Front caster of a robot vacuum: design the vertical pin on which its fork swivels. Heights are from the mouth of the socket in the chassis, up positive.

- Socket: a plastic bore narrowing from 4.4 to 4.1 mm. Its upper end is split into four fingers with an inner bead of 3.3 mm diameter, 13.8 to 14.35 mm up; the fingers end at 14.7.
- Fork: a plastic bearing from -7.0 to 0, its bore narrowing upward from 4.35 to 4.2 mm. It must turn freely and hang on the pin when the robot is lifted.
- The caster wheel, 30 mm in diameter with its axle 6 mm behind the pin's axis, passes 2.5 mm under the fork's bearing.
- Users pull the caster out by hand to remove hair, then push it back.
- Worst load: 27 N sideways at the wheel's axle, 24.5 mm below the mouth, when the robot runs against a step.
- Wet floors occur. Quantity: 60,000 a year.

The side load bends the pin at the socket's mouth: 27 N × 24.5 mm = 660 N mm. On a 4 mm section of 6.3 mm³ that is 105 MPa. Steel carries this easily; a plastic pin of that size would not.

A headed shank at this volume is cold-heading work, in C10C, zinc plated against damp. The head is 7 mm wide, to carry the fork, and 2.4 mm high, so that the wheel can push the pin home. It begins 0.2 mm under the fork's bearing, so its underside is 0.1 mm below the level of the wheel's top, yet still 0.2 mm above the tread right beneath its edge.

The shank is 24 mm long and ends 16.8 mm above the mouth. A groove of 3.24 mm diameter, 20 to 21.9 mm from the head, lies round the socket's bead with a little play. The full-diameter nose beyond it spreads the fingers by 0.35 mm each on the way in and out, and its chamfered tip starts them. The groove is an extra step after heading.

The head's height makes the pin lock when a user pushes the caster back. The pin slides loosely in the fork, so only the wheel can push it up, and the nose is past the bead only in the last 14.7 - 14.35 = 0.35 mm. With a head 1.4 mm high, the pin would still be 1.2 mm too low when the fork meets the chassis, and the nose would stop some 0.8 mm short. With 2.4 mm, the pin is only 0.2 mm low by then: the nose is past the bead, and the closing fingers lift it the rest of the way. Should tolerances use up the gap to the tread, the pin can rise 0.2 mm before its head meets the fork, so the wheel doesn't jam.

The part in OpenSCAD (millimetres):

```openscad
// Caster stem. z = 0 is the upper face of its head, 7.2 mm below the socket's mouth.

$fn = 96;

STEM_D = 4;
STEM_L = 24;
STEM_GROOVE = [3.24, 20, 21.9];  // diameter, start, end
CASTER_STEM = [STEM_D, STEM_L, 7, 2.4];  // the head is so high that the wheel pushes the pin home

// The shank rises from z = 0, the head lies below.
function pin_profile(sizes) =
    let (
        r = sizes[0] / 2,
        length = sizes[1],
        head = sizes[2],
        high = sizes[3],
        edge = high / 5
    )
    [
        [0, -high],
        [head / 2 - edge, -high],
        [head / 2, edge - high],
        [head / 2, -edge],
        [head / 2 - edge, 0],
        [r, 0],
        [r, length - 0.5],
        [r - 0.3, length],
        [0, length]
    ];

module groove_profile(sizes) {
    d = sizes[0];
    start = sizes[1];
    end = sizes[2];
    translate([d / 2, start])
        square([STEM_D, end - start]);
}

rotate_extrude()
    difference() {
        polygon(pin_profile(CASTER_STEM));
        groove_profile(STEM_GROOVE);
    }
```
